Three battery packs stand side by side in an opening in a drone's deck, and rain must get neither into a pack nor down between them. One seal per pack should do both; 600 a year.

The pack's case is 133 × 192 mm outside, with a 1.5 mm wall whose top edge is the sealing face. The cap is held by four screws at ±62, ±91.5 mm from the pack's middle, each with a 5 mm collar that sets the gap to the case at 1.4 mm. Ribs under the cap reach down just inside the wall.

Packs sit 137 mm apart, and the opening is 411 × 198 mm. In its guides each pack can shift 0.4 mm any way. At the middle of each 133 mm side a spring catch, 18 mm wide, passes upward from 97.5 mm out. Packs are lifted in and out daily.

One flat ring can serve both joints if it is wider than the case: clamped under the cap, it leaves a lip all round. Closed-cell EPDM foam stands weather and soaks up no water, and a steel-rule die cuts the outline cheaply.

The sheet is 2 mm thick. The collars stop the cap at 1.4 mm, so it is squeezed 30 %, however hard the screws are driven.

Outside it measures 138.2 × 199.2 mm. That presses the lip 0.6 mm on the deck all round and overlaps the next pack's lip by 1.2 mm, of which each lip yields half. It is light enough to lift past every day, and at least 0.2 mm is left wherever the packs sit. A ring 137.6 mm wide would press only 0.3 mm on the deck at the two ends of the row and overlap the next lip by 0.6 mm: when packs shift by their 0.4 mm, a slit of 0.1 mm could open at the deck and one of 0.2 mm between two packs. The outer corners are square. Rounded by 2 mm like the opening's, they would leave a hole up to 1.9 mm wide where two shifted packs meet at the deck.

The inner edge follows the inside of the case wall, 130 × 189 mm, and so clears the cap's ribs. At the corners it widens round the screws, with 5.2 mm holes for the collars. A 20 mm notch at each end lets the catch through. Some rain will pass there, and the space below has to drain it.

CAD program (build123d, mm):

```python
"""Pack gasket. Closed-cell EPDM, drawn free: the cap squeezes it 30 %. Its lip wipes the deck's edge and the next pack's lip, and so shuts the battery opening but for a notch at each catch"""

from build123d import *

SIDES = (1, -1)
OPENING = (411, 198, 2)
BATTERY_PITCH = 137
CASE = (133, 192)
CASE_WALL = 1.5
GASKET_T = 2
GASKET_WIPE = 0.6
GASKET_NOTCH = (20, 97.5)
CAP_SCREW = (62, 91.5)
CAP_COLLAR = 5


def cap_screws():
    return [(i * CAP_SCREW[0], j * CAP_SCREW[1]) for i in SIDES for j in SIDES]


inner_x, inner_y = (size / 2 - CASE_WALL for size in CASE)
with BuildSketch() as opening:
    Rectangle(2 * inner_x, 2 * inner_y)
    with Locations(*[(i * inner_x, j * inner_y) for i in SIDES for j in SIDES]):
        RectangleRounded(*(2 * (half - at + CAP_COLLAR / 2 + 3.3) for half, at in zip((inner_x, inner_y), CAP_SCREW)), 4, mode=Mode.SUBTRACT)
with BuildPart() as gasket:
    with BuildSketch():
        # Square corners leave no hole where two packs meet at the deck
        Rectangle(BATTERY_PITCH + 2 * GASKET_WIPE, OPENING[1] + 2 * GASKET_WIPE)
        add(opening.sketch, mode=Mode.SUBTRACT)
        with GridLocations(0, 2 * GASKET_NOTCH[1] + 10, 1, 2):
            Rectangle(GASKET_NOTCH[0], 10, mode=Mode.SUBTRACT)
        with Locations(*cap_screws()):
            Circle(CAP_COLLAR / 2 + 0.1, mode=Mode.SUBTRACT)
    extrude(amount=GASKET_T)

result = gasket.part
```
